This is the dust bin of a robot vacuum, lifted out upward by hand. It must hold 30 g of dust. Datum: the floor under the cleaner's centre, x forward.

Its pocket runs from x = -9.6 to 44.6 and y = ±49.6 at z = 58.4, narrowing 1 degree downward; ribs carry the bin at z = 11.9. Behind, a shallow step reaches x = -67.6, y = ±30.6, with its floor at z = 51.4. At each end a finger scoop, 24 mm wide at x = 17.5, widens the pocket to y = ±69 from the top down to z = 45; the cover's hooks and what they catch on stand in it.

Air enters from below through a 56 x 6 mm slot at x = 28, sealed by foam against the bin's underside. It leaves downward to the fan at x = -48, through a foam ring 24 mm inside and 34 outside, which needs a flat face at z = 52.

A filter cloth, 49.4 x 94.4 mm, lies at z = 46. A rubber flap, 16.6 x 58, shuts the inlet. The cover closes at z = 58.4; its two hooks, 8 mm wide at x = 17.5, catch at z = 48.5, outside both ends. 100,000 a year.

Dust must stay in when the bin is carried, so the inlet rises as a chimney to z = 30 and opens under the flap. Ahead of it a step at the same height gives the flap's front edge a place to be taped.

Below the filter the room is about 47 x 92 x 33 mm. Less chimney and step, that is 0.12 litre, which 30 g of mixed dust at 0.25 g/ml just fills.

At z = 46 the wall steps inward and leaves a ledge 1.3 mm wide all round, on which the cloth's edge seals. The clean air above it passes back over a shelf to a 24 mm outlet. There the floor is thickened to 2.2 mm, so the foam meets a flat face.

A lip 10 mm wide on each end stands out 0.75 mm, and the cover's hooks catch under it.

It is one ABS moulding with 1.4 mm walls. Every hollow opens up or down and the outer walls lean by 1 degree, so the mould needs no slides.

CAD program (FreeCAD, mm):

```python
"""Bin."""

import math
import FreeCAD as App
import Part
from FreeCAD import Vector

DRAFT, RIB_DRAFT = 1, 0.5
SLOT_X, SLOT_L, SLOT_W = 28, 56, 6  # suction slot: 1.5 l/s rise through it at 4.5 m/s
FAN_X = -48
INLET_D = 24
BIN_X, BIN_Y, BIN_R, BIN_Z, BIN_TOP, BIN_WALL = (-9, 44), 49, 9, 11.9, 58.4, 1.4
SHELF_X, SHELF_Y, SHELF_R, SHELF_Z = -67, 30, 12, 52
LEDGE_Z, LEDGE, CHIMNEY_Z = 46, 1.5, 30
HOOK_W = 8
HOOK_Z = 48.5
FAN_GASKET_D = 34


def tan(degrees):
    return math.tan(math.radians(degrees))


def panel(x0, x1, y0, y1, z, r=0):
    """A rectangle at height z with corners of radius r."""
    if not r:
        return Part.makePolygon([Vector(x1, y1, z), Vector(x0, y1, z), Vector(x0, y0, z), Vector(x1, y0, z), Vector(x1, y1, z)])
    centres = [(x1 - r, y1 - r), (x0 + r, y1 - r), (x0 + r, y0 + r), (x1 - r, y0 + r)]
    arcs = [Part.makeCircle(r, Vector(x, y, z), Vector(0, 0, 1), 90 * i, 90 * i + 90) for i, (x, y) in enumerate(centres)]
    edges = []
    for i, arc in enumerate(arcs):
        following = arcs[(i + 1) % 4]
        edges += [arc, Part.makeLine(arc.Vertexes[-1].Point, following.Vertexes[0].Point)]
    return Part.Wire(edges)


def block(x0, x1, y0, y1, z0, z1, r=0, draft=DRAFT):
    """A rectangular pad, rib or pocket of these sizes at z0, narrowing toward z1."""
    d = abs(z1 - z0) * tan(draft)
    start = panel(x0, x1, y0, y1, z0, r)
    end = panel(x0 + d, x1 - d, y0 + d, y1 - d, z1, r - d if r else 0)
    return Part.makeLoft([start, end], True, True)


def bin_block(inset, z0, z1):
    return block(BIN_X[0] + inset, BIN_X[1] - inset, -BIN_Y + inset, BIN_Y - inset, z0, z1, BIN_R - inset)


def shelf_block(inset, z0, z1):
    return block(SHELF_X + inset, BIN_X[0] + 20, -SHELF_Y + inset, SHELF_Y - inset, z0, z1, SHELF_R - inset)


def bin_body(inset):
    """The solid inside the bin's skin: dirt room with its inlet chimney, filter room, and the shelf that leads to the fan."""
    x, y, roof = SLOT_W / 2 + 0.3 + inset, SLOT_L / 2 + 0.3 + inset, CHIMNEY_Z - BIN_WALL + inset
    hollows = [(SLOT_X - x, 2 * BIN_X[1])] if inset else [(SLOT_X - x, SLOT_X + x), (SLOT_X + x + 1.7, 2 * BIN_X[1])]  # ahead of the chimney, a step carries the flap
    body = bin_block(inset, BIN_TOP, LEDGE_Z - BIN_WALL + inset)
    body = body.fuse(bin_block(inset + LEDGE, LEDGE_Z, BIN_Z + inset))
    body = body.fuse(shelf_block(inset, BIN_TOP, SHELF_Z + inset)).removeSplitter()
    for x0, x1 in hollows:
        body = body.cut(block(x0, x1, -y, y, BIN_Z, roof, 2 + inset, RIB_DRAFT))
    return body


box = bin_body(0).cut(bin_body(BIN_WALL))

# inlet
slot = panel(SLOT_X - SLOT_W / 2, SLOT_X + SLOT_W / 2, -SLOT_L / 2, SLOT_L / 2, CHIMNEY_Z, 2)
box = box.cut(Part.Face(slot).extrude(Vector(0, 0, -2)))

# keeps the gasket's face flat
rim_r = (FAN_GASKET_D - 2) / 2
box = box.fuse(Part.makeCone(rim_r, rim_r - 1.2 * tan(DRAFT), 1.2, Vector(FAN_X, 0, SHELF_Z + 1)))
box = box.cut(Part.makeCylinder(INLET_D / 2, 2.2, Vector(FAN_X, 0, SHELF_Z)))  # outlet

for side in (1, -1):  # the cover's hooks catch under these
    y0, y1 = sorted((side * (BIN_Y - 1), side * (BIN_Y + 0.75)))
    box = box.fuse(block(sum(BIN_X) / 2 - HOOK_W / 2 - 1, sum(BIN_X) / 2 + HOOK_W / 2 + 1, y0, y1, BIN_TOP, HOOK_Z + 0.1))

result = box.removeSplitter()
Part.show(result)
```
